- Closes the back of a conveyor frame that holds suction fans and wiring. It comes off for service.
- Datum: the middle of the frame's length, at floor level; x along the frame, z up.
- It lies against two rails with 50 mm faces, centred at z = 145 and 825. Each has M6 threads at x = -1,200, 0 and 1,200. Between the rails, posts 50 mm wide stand flush with their faces, centred at x = -375, 670 and 1,420.
- Room: a sliding plate comes as far as x = -1,290, and the frame ends at x = 1,445. Behind the cover stand two posts of the machine's hood, centred at x = -1,028 and 1,278; their feet are 96 mm wide and leave 50 mm to the rails' faces. Below z = 120 a safety scanner's beam must stay free.
- Cables pass at (-710, 420), with a spare way at (1000, 220). Each takes a bought grommet for a 40 mm hole.
- The fans' exhaust air must get out.
- Load: its own weight and a worker leaning on it. Paper dust; hands touch the edges.
- 60 a year.

The cover only closes an opening, so a flat sheet does, and it needs no folds because the rails back it along both long edges. I cut it from 1.5 mm DC01 by laser, 2,720 x 722 mm. That weighs 2.72 x 0.722 x 0.0015 x 7,850 = 23 kg; 2 mm would make 31, a poor load for one person at a service stop.

It runs from x = -1,280 to 1,440, clear of the sliding plate by 10 mm, and from z = 124 to 846, inside the rails' outer edges. Six 6.6 mm holes take M6 button screws.

The hood's posts keep the cover from coming straight back. With its screws out it slides 350 mm toward +x, in the gap between rails and posts. That takes its left end to x = -930, past the left post's foot at -980 and the hood's cables, which climb beside that post as far as x = -944. This end then swings out between the posts. The cables run through a closed hole, and as drawn they have no slack, so they would hold the cover there. To leave the frame open, it is stood on the floor and leant on a trestle, square to the frame and in front of the left post. Its cable hole then lies 150 + 570 = 720 mm out, 318 along and 124 down from its place, which is 0.8 m away. The cables can need that much more on each side of the hole, 1.6 m in all. I have asked the wiring's designer to make them 2 m longer, looped inside the frame. They slide through the grommet's 34 mm bore, so the cover can then be set aside with them still in it. Until they are longer, it doesn't come off.

Air leaves through 24 slots of 110 x 12 mm in two groups, about 310 cm² in all. The post at x = 670 covers 50 mm of four of them, which leaves about 285 cm² open. The laser cuts them in the same pass as the two 40 mm cable holes. The cut edges are broken by 0.3 mm by hand, since people hold the sheet there, and it is then powder coated.

CAD program (FreeCAD, mm):

```python
"""Infeed cover. X runs along the frame as in the brief, Y is the brief's z, and Z runs through the sheet from its outer face toward the rails."""

import FreeCAD as App
import Part
from FreeCAD import Vector

CLEAR = {3: 3.4, 4: 4.5, 5: 5.5, 6: 6.6, 8: 9, 10: 11, 12: 13.5, 16: 17.5}
TUBE = 50
DOOR_SHEET = 1.5
EDGE_BREAK = 0.3  # on the cut edges that a hand meets


def grid(xs, ys, z):
    """Every point of two lists of coordinates, at height z."""
    return [Vector(x, y, z) for x in xs for y in ys]


def both(size, middle=0):
    return [middle - size, middle + size]


def row(count, pitch, middle=0):
    return [middle + pitch * (k - (count - 1) / 2) for k in range(count)]


def block(xs, ys, zs):
    """A block between two values of each coordinate."""
    return Part.makeBox(xs[1] - xs[0], ys[1] - ys[0], zs[1] - zs[0], Vector(xs[0], ys[0], zs[0]))


def holes(d, points, depth):
    """Cutters for round holes that go down from the points."""
    return [Part.makeCylinder(d / 2, depth, p, Vector(0, 0, -1)) for p in points]


def slots(length, width, points, depth):
    """Cutters for round-ended slots along X that go down from the points."""
    r = width / 2
    s = length / 2 - r
    outline = Part.Wire([
        Part.LineSegment(Vector(-s, -r, 0), Vector(s, -r, 0)).toShape(),
        Part.Arc(Vector(s, -r, 0), Vector(s + r, 0, 0), Vector(s, r, 0)).toShape(),
        Part.LineSegment(Vector(s, r, 0), Vector(-s, r, 0)).toShape(),
        Part.Arc(Vector(-s, r, 0), Vector(-s - r, 0, 0), Vector(-s, -r, 0)).toShape(),
    ])
    slot = Part.Face(outline).extrude(Vector(0, 0, -depth))
    return [slot.translated(p) for p in points]


def break_edges(sheet, t):
    """Chamfers the cut edges of a sheet, t thick, on both sides; round holes, which their parts cover, stay square."""
    edges = [e for e in sheet.Edges if len(e.Vertexes) == 2 and abs(e.Length - t) > 0.01]
    return sheet.makeChamfer(EDGE_BREAK, edges)


FRAME_Z = 120  # the underside of all frames
LOW_RAIL = FRAME_Z + TUBE / 2
HALF = TUBE / 2

MIDDLE_WAY = 40
FRAME_TOP = 850
TOP_RAIL = FRAME_TOP - HALF
COVER_SPAN, COVER_BOLTS = (-1280, 1440), row(3, 1200)
COVER_WAYS = ((-710, 420), (1000, 220))  # for cables and hoses


def make_back_cover():
    cover = block(COVER_SPAN, (FRAME_Z + 4, FRAME_TOP - 4), (0, DOOR_SHEET))
    top = DOOR_SHEET + 1
    depth = DOOR_SHEET + 2
    cutters = holes(CLEAR[6], grid(COVER_BOLTS, (LOW_RAIL, TOP_RAIL), top), depth)
    cutters += slots(110, 12, grid([x + s for x in both(800) for s in row(3, 140)], row(4, 36, 300), top), depth)
    cutters += holes(MIDDLE_WAY, [Vector(x, y, top) for x, y in COVER_WAYS], depth)
    cover = cover.cut(cutters).Solids[0]
    return break_edges(cover, DOOR_SHEET)


result = make_back_cover()
Part.show(result)
```
